- Sits between the outer rings of two thin bearings that carry a robot's tool shaft, and sets their preload.
- Bearings: 60 × 78 × 10 mm, sealed, in one housing bore of 78.
- Between the inner rings sits another spacer, 65 mm outside and 9.97 long, which turns with the shaft.
- The outer rings must stand 0.03 mm further apart than the inner ones.
- The inner rings' side faces end at about 66 mm diameter and the outer rings' begin at about 74; the seals lie between.
- A bolted retainer clamps the stack with about 10 kN. The part doesn't turn.
- Grease all round; 1500 needed yearly.

Preload comes from the difference between two lengths, so length is the size that matters. The inner spacer is 9.97 mm, so this one is ground to 10.00. Both faces must be flat and parallel, or the bearings would tilt.

C45 steel turned from tube is enough. After 0.5 mm chamfers the end faces are 1.45 mm wide, about 344 mm², and 10 kN press them with 29 MPa.

The outside is 77.9 mm, so the ring slides into the 78 bore without jamming and can't lie far off centre. The bore is 73 mm. After its chamfer the end face begins at 74 mm, so it bears on the bearing's outer ring but only just outside the seal; check the seal's diameter on the bearing maker's drawing, and don't make the bore smaller. It leaves 4 mm all round the turning inner spacer. The chamfers keep burrs off the bearing faces.

The model, in build123d:

```python
"""Bearing spacer."""

import math
from collections import namedtuple
from build123d import *

LEAD_IN = 0.5
DRILL_POINT = 140
BACKLASH = 0.08
KEY_PROUD, KEY_PLAY = {3: 1.2, 5: 2, 6: 2.5}, 0.3  # DIN 6885: how far a key stands out of its shaft
ORIGIN_BLADE = 2
MODULE = 1.5
BEARING_SPACER = ([(77.9, 0), (77.9, 10)], [(73, 0), (73, 10)])
PX = (1, 0, 0)
PY = (0, 1, 0)
PZ = (0, 0, 1)


def spot(way, level, u=0, v=0):
    """The point (u, v) of the plane square to way: (y, z), (x, z) or (x, y)."""
    return (level, u, v) if way[0] else (u, level, v) if way[1] else (u, v, level)


def polar(radius, angle, centre=(0, 0)):
    return centre[0] + radius * math.cos(math.radians(angle)), centre[1] + radius * math.sin(math.radians(angle))


def facing(way, level, u=0, v=0, turn=0):
    """The place of a piece whose z points along way."""
    return Plane(spot(way, level, u, v), x_dir=PY if way[0] else PX, z_dir=way).location * Rot(0, 0, turn)


def tangents(rim):
    """For each circle of a rim: where the outline meets it, its middle on it, and where it leaves."""
    normals = []
    for (u, v, r), (p, q, s) in zip(rim, rim[1:] + rim[:1]):
        normals.append(math.degrees(math.atan2(q - v, p - u) - math.acos((r - s) / math.hypot(p - u, q - v))))
    out = []
    for (u, v, r), a, b in zip(rim, normals[-1:] + normals, normals):
        sweep = (b - a) % 360 if r > 0 else -((a - b) % 360)
        out.append([polar(r, angle, (u, v)) for angle in (a, a + sweep / 2, b)])
    return out


def outline(rim, way=PZ, level=0):
    """The face inside a rim, looking along way."""
    if len(rim) == 1:
        return Face(Wire.make_circle(rim[0][2], Plane(facing(way, level, *rim[0][:2]))))
    marks = [[spot(way, level, *p) for p in three] for three in tangents(rim)]
    edges = []
    for circle, here, there in zip(rim, marks, marks[1:] + marks[:1]):
        if circle[2]:
            edges.append(Edge.make_three_point_arc(*here))
        edges.append(Edge.make_line(here[2], there[0]))
    face = Face(Wire(edges))
    return face if face.normal_at().dot(Vector(way)) > 0 else -face


def prism(rim, way, start, end):
    return Solid.extrude(outline(rim, way, start), Vector(spot(way, end - start)))


def chamfered(turned):
    """Outside and bore of a turned piece as (radius, z), with a lead-in on each square edge that stands out."""
    outside, bore = ([(d / 2, z) for d, z in row] for row in turned)
    loop = outside + (bore[::-1] or [(0, outside[-1][1]), (0, outside[0][1])])
    rows = [], []
    for k, (a, b, c) in enumerate(zip(loop[-1:] + loop, loop, loop[1:] + loop[:1])):
        ab, bc = math.dist(a, b), math.dist(b, c)
        turn = ((b[0] - a[0]) * (c[1] - b[1]) - (b[1] - a[1]) * (c[0] - b[0])) / ab / bc
        size = LEAD_IN if min(ab, bc) > 1.9 else 0.3 if min(ab, bc) > 0.95 else 0
        cut = [tuple(p + (q - p) * size / far for p, q in zip(b, end)) for end, far in ((a, ab), (c, bc))]
        rows[k >= len(outside)].extend(cut if turn > 0.99 and b[0] and size else [b])
    return rows[0], rows[1][::-1]


def half_section(turned):
    outside, bore = chamfered(turned)
    return Face(Wire.make_polygon([(r, 0, z) for r, z in outside + bore[::-1]]))


def tooth_angle(radius, teeth, module, backlash):
    """Half the angle that an involute tooth of 20 degrees takes up at a radius."""
    pitch = module * teeth / 2
    pressure = math.acos(min(1, pitch * math.cos(math.radians(20)) / radius))
    return math.degrees((math.pi * module / 2 - backlash) / (2 * pitch) + math.tan(math.radians(20)) - math.radians(20) - math.tan(pressure) + pressure)


def tooth_gaps(teeth, backlash):
    """What the hob takes from a blank; a tooth stands on +x."""
    pitch = MODULE * teeth / 2
    root, tip = pitch - 1.25 * MODULE, pitch + 1.05 * MODULE
    foot = max(root, pitch * math.cos(math.radians(20)))
    edges = []
    for k in range(teeth):
        rising, falling, following = ([polar(r, 360 * n / teeth + side * tooth_angle(r, teeth, MODULE, backlash)) for r in (root, foot, pitch, tip)] for n, side in ((k, -1), (k, 1), (k + 1, -1)))
        edges += [Edge.make_three_point_arc(*rising[1:]), Edge.make_line(rising[3], falling[3]), Edge.make_three_point_arc(*falling[1:]), Edge.make_line(falling[0], following[0])]
        if foot > root:
            edges += [Edge.make_line(*rising[:2]), Edge.make_line(*falling[:2])]
    return Face(Wire.make_circle(tip + 2), [Wire(edges)])


Flat = namedtuple("Flat", "name way level rim high")
Pocket = namedtuple("Pocket", "name way level rim high island", defaults=[None])
Holes = namedtuple("Holes", "name way level spots d depth kind pitch turn", defaults=["drill", 0, 0])  # turn: about the piece's z
Notch = namedtuple("Notch", "name way level start end depth wide", defaults=[ORIGIN_BLADE])


def drilled_depth(holes):
    return holes.depth + {"tap": 2 * holes.pitch, "ream": 1.5}.get(holes.kind, 0)


def cutters(feature):
    """The solids that one feature takes away."""
    f, out = feature, sum(feature.way)
    if isinstance(f, (Flat, Pocket)):
        room = prism(f.rim, f.way, f.level, f.level + out * f.high)
        return [room.cut(prism(f.island, f.way, f.level - out, f.level + out * (f.high + 1))) if getattr(f, "island", None) else room]
    if isinstance(f, Notch):
        return [prism([(*f.start, f.wide / 2), (*f.end, f.wide / 2)], f.way, f.level - out * f.depth, f.level + out)]
    r = f.d / 2
    if isinstance(f, Holes):
        core = {"tap": r - f.pitch / 2, "ream": r - 0.1}.get(f.kind, r)
        deep = drilled_depth(f)
        point = 0 if f.kind == "seat" else core / math.tan(math.radians(DRILL_POINT / 2))
        side = [(r, 0), (r, -f.depth), *([(core, -f.depth), (core, -deep)] if core < r else []), (0, -deep - point)]
    else:
        side = [*([(r + LEAD_IN, 0), (r, -LEAD_IN)] if getattr(f, "fit", False) else [(r, 0)]), (r, -f.depth), (0, -f.depth)]
    tool = Solid.revolve(Face(Wire.make_polygon([(0, 0, 0), *((x, 0, z) for x, z in side)])), 360, Axis.Z)
    return [tool.moved(Rot(0, 0, getattr(f, "turn", 0)) * facing(f.way, f.level, *p, turn=7)) for p in (f.spots if isinstance(f, Holes) else [f.centre])]


def machine(features):
    """Cuts the features, one after the other, from the part that is being built."""
    for feature in features:
        add(cutters(feature), mode=Mode.SUBTRACT, clean=False)


def face_width(profile):
    return profile[0][1][1]


def keyway(profile, key):
    """How wide a broached keyway is, and how far it reaches from the axis."""
    return key, profile[1][0][0] / 2 + KEY_PROUD[key] + KEY_PLAY


profile = BEARING_SPACER
cuts = ()
teeth = 0
key = 0
backlash = BACKLASH

with BuildPart() as piece:
    revolve(half_section(profile), Axis.Z)
    if teeth:
        extrude(tooth_gaps(teeth, backlash), face_width(profile), dir=PZ, mode=Mode.SUBTRACT)
    if key:
        Box(*keyway(profile, key)[::-1], profile[0][-1][1], align=(Align.MIN, Align.CENTER, Align.MIN), mode=Mode.SUBTRACT)
    machine(cuts)

result = piece.part
```
